Two upright mild-steel plates, 5 mm thick, carry the shafts of a 12 kV load switch, and their inner faces must stand 650 mm apart. Other members join them higher up, the lowest of these 305 mm above the place in question; design the member that keeps the distance there, on an axis 65 mm left of the earthing shaft and 92 mm above it, where a 60 mm circle is free. One plate has a 9 mm hole on that axis, the other has none. The shafts have only 0.6 mm of end play between the plates, springs jolt the frame at every switching, the room is damp and up to 40 °C, and the works builds 600 switches a year with one such member each.

This member is a distance piece first: if the plates drew together by more than 0.6 mm, the shafts between them would bind. Its length is therefore the full 650 mm, with both ends sawn square so that the plates seat on them before welding.

I choose round tube, 30 x 2 mm, in S235, which welds readily to the mild-steel plates. Its section is π x 28 x 2 = 176 mm², so it weighs 0.9 kg. A solid bar of that weight would be 15 mm thick and about seven times less stiff in bending. The 30 mm diameter also gives the weld at one end a ring 94 mm long and the weld at the other, where a notch interrupts it, about 85 mm, and it leaves 15 mm free all round within the 60 mm circle.

Stock tube needs two saw cuts and one milled notch. It is zinc plated together with the welded frame, against the damp. With the 9 mm hole in one plate as its only opening, the welded tube would have a blind end that traps air in the baths, and part of its 0.35 litres could stay full of acid, which later seeps out and eats the zinc. The end that meets the plate without a hole therefore has a notch through one side of its wall, 9 mm wide and 9 mm deep with a round top, which the weld leaves free. It lies right against the plate, so no pocket stays behind it. The frame hangs in the baths with the tube upright, so that liquid enters and leaves by the lower opening and air by the upper one. In the switch the notch faces down, and lets out water that condenses in the tube.

The model, in OpenSCAD:

```openscad
// Tie tube, drawn standing on end; in the switch it lies level with its notch down, with z = 0 on the inner face of the plate without a hole and its top on the other's.

$fn = 96;

CHEEK_IN = 325;
TIE_D = 30;
TIE_WALL = 2;
NOTCH = 9;  // width and depth; keep it free of weld, for the plating baths

eps = 0.01;

d = TIE_D;
bore = TIE_D - 2 * TIE_WALL;
length = 2 * CHEEK_IN;

difference() {
    cylinder(d = d, h = length);
    translate([0, 0, -eps])
        cylinder(d = bore, h = length + 2 * eps);
    // the notch, through one side of the wall only
    hull()
        for (z = [-NOTCH, NOTCH / 2])
            translate([0, 0, z])
                rotate([90, 0, 0])
                    cylinder(d = NOTCH, h = d);
}
```
